- Job: the middle body of a servo motor. It holds the wound stator, joins the front flange to the rear bracket 99 mm apart, and sheds about 70 W.
- Datum: rear end and shaft axis; angles anticlockwise from the right, seen from the front.
- Stator: 118 mm (-0.05/+0.055) across, 54 long, front end at 80. It enters from the rear and reacts 13.8 N m. A notch 4.2 wide at the top takes a 4 x 8 mm pin at 30.
- Spigots, 4.8 long: 116 n6 in front, 118 n6 at the rear.
- Four M6 through-bolts at radius 66, at 60, 150, 240 and 330°.
- At each corner, a 16.6 mm washer seat at radius 72.5 must stay clear.
- On top, 64.5 above the axis: a connector pedestal, 40 mm wide, from 4 to 46. It needs a 14 mm lead passage at 19 and two M4 screws at 27, 10 either side.
- Coolant spray; inside a 130 mm square.
- 20,000 a year.

Everything outside the bore can run the full length unchanged, so I extrude the frame in 6063-T6, saw it and bore it in one chucking. Fins, bolt passages and corners then need no machining.

The stator's bore is 117.87 mm (-0.035/0), which grips the sheets by 0.08 to 0.22 mm when cold. It ends at a 0.9 mm step down to the 116 mm front bore, and the stator stops there. The rear 10 mm is opened to 118 for the bracket's spigot.

Each side has twelve fins at 7 mm pitch. Their channels end on a 61.5 mm radius or at a bolt passage, so about 2.5 mm of wall stays round the stator. The corner flats lie 64 mm from the axis, just clear of the washers' seats, whose edges reach in to 64.2. They are finely grooved.

The four passages are 7 mm, left as extruded, in bosses of 5.5 mm radius. Those at 150 and 330° each cut the outermost side channel in two. The inner piece would be a closed hollow of about 8 mm², some 4 mm across, between the bore and the passage. It would taper to a knife edge that cannot be extruded, so I leave both places solid. The lead hole ends level with the stack's rear end, so the leads rise behind it.

The model, in CadQuery:

```python
"""Frame. z = 0 is the rear end; STACK_FRONT, PIN_Z, POWER_Z and FRAME_REAR count from the motor's mounting face, at z = 112."""

import math
import cadquery as cq

FLANGE_W = 130
FLANGE_T = 13
TIE_R = 66
TIE_ANGLE = 60
FRAME_L, FRAME_HALF = 99, 64.5
FRAME_REAR = -FLANGE_T - FRAME_L
ARM_HALF, CORNER_FLAT = 40, 50.5  # the recessed corners run from (40, 50.5) to (50.5, 40)
FINS, FIN_PITCH, FIN_T, FIN_ROOT_R = 12, 7, 2, 61.5
TOP_FLAT, TOP_GROOVE_W, TOP_GROOVE_DEPTH = 59, 3.1, 9
RIDGE_PITCH, RIDGE_DEPTH = 1.5, 0.45
TIE_BOSS_R, TIE_BORE = 5.5, 7  # ISO 273 coarse, as extruded
EXTRUDED_BORE, FRONT_BORE = 115, 116
SHRINK = 0.13  # the cold frame grips the punched sheets by 0.08 to 0.22; 0.06 of it goes at the rated heat
STACK_FRONT = -32
STATOR_D = 118
PIN_HOLE = 3.98
PIN_Z = -82
POWER_Z = -88
FOOT_SCREW_X = 10
FOOT_SCREW_Y = -3
OUTLET_Y = 5
OUTLET_D = 14


def polar(radius, angle):
    return radius * math.cos(math.radians(angle)), radius * math.sin(math.radians(angle))


def circle_of(radius, count, first=0):
    return [polar(radius, first + 360 * k / count) for k in range(count)]


def spun(points, angle):
    c, s = polar(1, angle)
    return [(x * c - y * s, x * s + y * c) for x, y in points]


def all_round(points, count):
    return [p for k in range(count) for p in spun(points, 360 * k / count)]


TIE_BOLTS = circle_of(TIE_R, 4, TIE_ANGLE)
FOOT_SCREWS = [(side * FOOT_SCREW_X, FOOT_SCREW_Y) for side in (1, -1)]


def ridged(a, b):
    """Crests and fine grooves from a to b; the metal lies to the left."""
    length = math.dist(a, b)
    count = round(length / RIDGE_PITCH)
    ux, uy = (b[0] - a[0]) / length, (b[1] - a[1]) / length
    steps = [((k + along) * length / count, deep) for k in range(count) for along, deep in ((0.15, 0), (0.5, RIDGE_DEPTH), (0.85, 0))]
    return [a, *[(a[0] + s * ux - deep * uy, a[1] + s * uy + deep * ux) for s, deep in steps[1:-1]]]


def extruded_frame():
    corner = [(FRAME_HALF - 1.2, ARM_HALF), (CORNER_FLAT, ARM_HALF), (ARM_HALF, CORNER_FLAT), (ARM_HALF, FRAME_HALF - 1.2)]
    quarter = [(FRAME_HALF, ARM_HALF), *[p for a, b in zip(corner, corner[1:]) for p in ridged(a, b)], corner[-1], (ARM_HALF, FRAME_HALF)]
    channels = (
        cq.Workplane("XY")
        .rarray(FLANGE_W, FIN_PITCH, 2, FINS - 1)
        .rect(2 * (FLANGE_W / 2 - CORNER_FLAT + 1), FIN_PITCH - FIN_T)
        .extrude(FRAME_L)
    )
    for k in range(2):  # the underside repeats the top
        channels = channels.union(
            cq.Workplane("XY")
            .rarray(TOP_FLAT + TOP_GROOVE_W + 2 * k * (TOP_GROOVE_W + FIN_T), 2 * FRAME_HALF, 2, 2)
            .rect(TOP_GROOVE_W, 2 * TOP_GROOVE_DEPTH)
            .extrude(FRAME_L)
        )
    channels = (
        channels.edges("|Z")
        .fillet(1)
        .cut(cq.Workplane("XY").circle(FIN_ROOT_R).extrude(FRAME_L))
        .cut(cq.Workplane("XY").pushPoints(TIE_BOLTS).circle(TIE_BOSS_R).extrude(FRAME_L))
        .solids()
        .filter(lambda s: s.Volume() > 20 * FRAME_L)  # the closed scraps of 8.4 behind two bolt bosses stay solid
    )
    bores = cq.Workplane("XY").circle(EXTRUDED_BORE / 2).pushPoints(TIE_BOLTS).circle(TIE_BORE / 2).extrude(FRAME_L)
    return (
        cq.Workplane("XY")
        .polyline(all_round(quarter, 4))
        .close()
        .extrude(FRAME_L)
        .cut(channels)
        .edges("|Z")
        .filter(lambda e: max(abs(e.Center().x), abs(e.Center().y)) > FRAME_HALF - 0.01)
        .fillet(0.7)
        .cut(bores)
    )


STATOR_STOP = STACK_FRONT - FRAME_REAR
FRAME_BORE = [(STATOR_D / 2 + 0.6, 0), (STATOR_D / 2, 1), (STATOR_D / 2, 10), ((STATOR_D - SHRINK) / 2, 11), ((STATOR_D - SHRINK) / 2, STATOR_STOP), (FRONT_BORE / 2, STATOR_STOP),
              (FRONT_BORE / 2, FRAME_L - 1), (FRONT_BORE / 2 + 0.6, FRAME_L)]

bore = (
    cq.Workplane("XZ")
    .polyline([(0, 0), *FRAME_BORE, (0, FRAME_L)])
    .close()
    .revolve(360, (0, 0), (0, 1))
)

# under the pedestal
pedestal_holes = (
    cq.Workplane(cq.Plane(origin=(0, FRAME_HALF, POWER_Z - FRAME_REAR), xDir=(1, 0, 0), normal=(0, 1, 0)))
    .moveTo(0, OUTLET_Y)
    .circle(OUTLET_D / 2)
    .pushPoints(FOOT_SCREWS)
    .circle(4 / 2)
    .moveTo(0, POWER_Z - PIN_Z)
    .circle(PIN_HOLE / 2)
    .extrude(-12)
)

result = extruded_frame().cut(bore).cut(pedestal_holes)
```
